The open front of a lift column has to be closed so that no finger reaches the ball screw while the slider runs, on one machine a year in a laboratory. The column is 80 mm wide; its foot and head offer flush seats 8 mm ahead of its front edges, tapped M4 at 24 mm either side of the middle, 7 and 837 mm above the foot's underside, and the head's top is at 847 mm. Through the 8 mm gap on each side pass the slider's 6 mm wings, 1 mm behind the seats; outside it they turn forward 47 mm from the middle and carry a plate that travels 23 mm ahead of the seats.

A plain strip does this job. I saw it from 80 x 6 mm flat bar, a stock size, and the only other work is to press it straight within 0.3 mm and to drill six countersunk holes, four for M4 screws and two for M3. Stock bar can bow by more than 1 mm in this length, and 0.75 mm is all that the wings leave. Nothing then stands proud under the travelling plate, which clears the strip by 17.5 mm.

The width matches the column's, so the opening on each side is a 7.5 mm slot, too narrow for a finger. The slider's arms pass the strip's edges at 7 mm. At 846 mm long, it stops 0.5 mm short of the foot's underside and of the head's top, and can't foul the parts that seat there.

It is a guard, not a handhold, but 6061 is too soft even for a guard. Held only at its ends, 830 mm apart, and reckoned as hinged there, a strip of it bends 1 mm under about 8 N at mid-height, which is more than the wings leave. A pull of 50 N bends it 6 mm the other way and opens an 8 mm slot to 14 mm, which lets a finger in.

So the flat bar is mild steel. That is three times as stiff, but held only at its ends it still lets the same pull open an 8 mm slot to 10 mm. ISO 13857 wants a slot of 8 to 10 mm to lie 80 mm from the danger, and the screw is only some 35 mm inside, so steel alone misses the need. For a slot of up to 8 mm, 20 mm is enough.

Two M3 x 20 screws therefore hold the strip to the column's front edges as well, through spacers 7.5 mm long, 210 mm above the foot's underside. The wings stay more than 220 mm above it. That leaves 627 mm free up to the head's screws, which cuts the bend under 50 N from 2 mm to 2 x (627 / 830)³ = 0.86 mm, and the strip's run past the spacers down to the foot cuts it to 0.5 mm. The slot is 7.5 mm at rest, so it is 8 mm under that pull. A slot of 6 mm would do without the spacers, but it takes wings of 4 mm, with less than a third of their stiffness, and the strip would run into the flange of the stop tube on the foot.

This asks a little of the neighbours. The designers of foot and head are asked to set their seats 7.5 mm ahead of the column's front edges instead of 8 mm. The slider's designer is asked to set its front and its wings 0.25 mm further back, so that the wings keep their 6 mm and have 0.75 mm on either side. The column's designer is asked for an M3 thread, 8 mm deep, in each front edge at the spacers' height, 36 mm from the middle.

Any bow left in the strip goes toward the column, so that it doesn't widen the slot. A bow of 0.3 mm leaves 0.45 mm to the wings, and about 45 N closes that. A harder push will still make it rub on them. The steel strip weighs 3.2 kg instead of 1.1 kg.

The model, in CadQuery:

```python
"""Column cover of mild steel flat bar, drawn in its place on the machine: the foot's underside is at z = 53, the seats are at y = 17.5, and the front faces +Y."""

import cadquery as cq

BOTH = (-1, 1)
CLEAR = {2: 2.4, 2.5: 2.9, 3: 3.4, 4: 4.5, 5: 5.5, 6: 6.6}
WALL = 6
BELLY = 47
FLOOR_TOP = BELLY + WALL
COLUMN_W = 80
COLUMN_D = 70
COLUMN_BACK = -60
FOOT_T, HEAD_Z, HEAD_T = 12, 880, 20
COLUMN_FRONT = COLUMN_BACK + COLUMN_D
COLUMN_SLOT, COLUMN_COVER_T, COLUMN_COVER_SCREW_X = 7.5, 6, 24  # the slider's wings come out through two slots too narrow for a finger
COLUMN_SPACER_X, COLUMN_SPACER_Z = 36, 263  # below the wings' travel, spacers as long as the slot is wide hold the cover to the column's front edges
COLUMN_COVER_Y = COLUMN_FRONT + COLUMN_SLOT
HEAD_FRONT = COLUMN_COVER_Y + COLUMN_COVER_T


def sink(body, points, d):
    """Clearance holes from the front, countersunk for ISO 10642 screws; the points are (z, x)."""
    front = cq.Workplane("ZX", origin=(0, HEAD_FRONT, 0))
    return body.copyWorkplane(front).pushPoints(points).cskHole(CLEAR[d], 2 * 1.12 * d, 90)


COLUMN_COVER_SCREWS = [(z, s * COLUMN_COVER_SCREW_X) for z in (FLOOR_TOP + FOOT_T / 2 + 1, HEAD_Z + HEAD_T / 2) for s in BOTH]


def make_column_cover():
    cover = (
        cq.Workplane("XY")
        .box(COLUMN_W, COLUMN_COVER_T, HEAD_Z + HEAD_T - FLOOR_TOP - 2 * 0.5, centered=(True, False, False))
        .translate((0, COLUMN_COVER_Y, FLOOR_TOP + 0.5))
    )
    cover = sink(cover, COLUMN_COVER_SCREWS, 4)
    return sink(cover, [(COLUMN_SPACER_Z, s * COLUMN_SPACER_X) for s in BOTH], 3)


result = make_column_cover()
```
